A rod eye with a needle bearing turns on this pin inside the head of a prosthetic knee. Distances run along the pin from the eye's middle, plus to the wearer's left, in mm.

- Bearing: drawn cup for a 4 shaft, 8 wide. The rollers run on the pin itself.
- Right cheek: from −4.2 to −7.2, with a plain bore of 4.02.
- Left cheek: from 4.2 to 7.2, tapped M3 × 0.35.
- Access from the right, through a 4.2 hole in an outer lug. Other parts sweep past both cheeks, so nothing may stand out beyond them.
- Load: up to 430 N across the pin, reversing.
- Motion: 162° of swing in the bearing; greased, and exposed to damp.
- It must come out for service. 800 a year.

Access from one side suggests a pin that is also a screw. A 4 mm journal passes through the right cheek and the bearing, and its shoulder stops on the left cheek at 4.2 mm. An M3 × 0.35 tip holds it there, tightened with 0.6 N m and secured with medium-strength threadlocker. Without that the reversing load would work it loose, and the pin would back out into the parts that sweep past. The key still undoes it for service. Both ends lie at 7 mm, 0.2 mm inside the cheeks' outer faces. A 2 mm hexagon socket in the right end takes the key.

The rollers need a hard track, while a hardened M3 thread would be brittle. So the pin is turned from 16MnCr5, the journal is case hardened and ground, and the thread stays soft.

The weakest section is the 2.5 mm relief behind the thread. Half the load, 215 N, acting at the thread's middle, 1.85 mm from the shoulder, gives 0.40 N m, or 260 MPa. The steel's core, which yields at about 600 MPa, carries that as a single load. But the load reverses, and the sharp corner at the shoulder can double the stress to some 520 MPa, while the core lasts only up to about 400 MPa. So the pin depends on its tightening: 0.6 N m gives about 1000 N, and the shoulder, a ring from 3 to 4 mm, needs 510 N to stay shut under 0.40 N m. While shut, it takes most of the bending off the relief.

The part in build123d (millimetres):

```python
"""Eye pin. Origin in the middle of the rod eye; the threaded tip points along z."""

from math import radians, tan
from build123d import *

END_PLAY = 0.1
LEAD_IN = 0.5
BREAK = 0.3
CHIP_ROOM = 0.8  # under a broached socket
DRILL_POINT = 0.5 / tan(radians(59))  # height of a drill's point for each mm of its diameter
MAIN_BEARING = (12, 16, 10)  # shaft, outside, width; only EYE_BEARING runs on this pin
REAR_BEARING = (9, 13, 10)
STUB_BEARING = (10, 14, 10)
EYE_BEARING = (4, 8, 8)
SHAFT_D, REAR_PIN_D, STUB_D, EYE_PIN_D = (size[0] for size in (MAIN_BEARING, REAR_BEARING, STUB_BEARING, EYE_BEARING))
CHEEK_INSIDE = EYE_BEARING[2] / 2 + 2 * END_PLAY
EYE_PIN_END = 7
EYE_PIN_THREAD = 3
EYE_PIN_RELIEF_D = 2.5
EYE_PIN_RELIEF = 0.9
EYE_PIN_KEY = 2
DOWN = (Align.CENTER, Align.CENTER, Align.MAX)


def half_section(*points):
    """The half section (radius, z) of a round piece, to be revolved about z."""
    with BuildSketch(Plane.XZ) as section:
        with BuildLine():
            Polyline(*points, close=True)
        make_face()
    return section.sketch


def drilled(d, depth):
    """A drilled hole that runs down from the origin and ends in the drill's point."""
    with BuildPart() as hole:
        revolve(half_section((0, 0), (d / 2, 0), (d / 2, -depth), (0, -depth - d * DRILL_POINT)), Axis.Z)
    return hole.part


def mouth(d, size=LEAD_IN):
    """The lead-in chamfer of a hole that runs down from the origin."""
    with BuildPart() as cone:
        Cone(d / 2 - size, d / 2 + size, 2 * size, align=DOWN)
    return cone.part


def key_socket(key, depth, chip_room=0.0):
    """A hexagon socket that runs down from the origin; a broached one has a drilled pilot."""
    with BuildPart() as socket:
        with BuildSketch():
            RegularPolygon(key / 2, 6, major_radius=False)
        extrude(amount=-depth)
        if chip_room:
            add(drilled(key - 0.1, depth + chip_room))
            add(mouth(key, key / 8))
    return socket.part


with BuildPart() as pin:
    with Locations((0, 0, EYE_PIN_END)):
        Cylinder(EYE_PIN_THREAD / 2, EYE_PIN_END - CHEEK_INSIDE - EYE_PIN_RELIEF, align=DOWN)
        Cylinder(EYE_PIN_RELIEF_D / 2, EYE_PIN_END, align=DOWN)
    with Locations((0, 0, CHEEK_INSIDE)):
        Cylinder(EYE_PIN_D / 2, CHEEK_INSIDE + EYE_PIN_END, align=DOWN)
    ends = pin.edges().filter_by(GeomType.CIRCLE).sort_by(Axis.Z)
    chamfer([ends[0], ends[-1]], BREAK)
    with Locations(Location((0, 0, -EYE_PIN_END), (180, 0, 0))):
        add(key_socket(EYE_PIN_KEY, EYE_PIN_KEY, CHIP_ROOM), mode=Mode.SUBTRACT)

result = pin.part
```
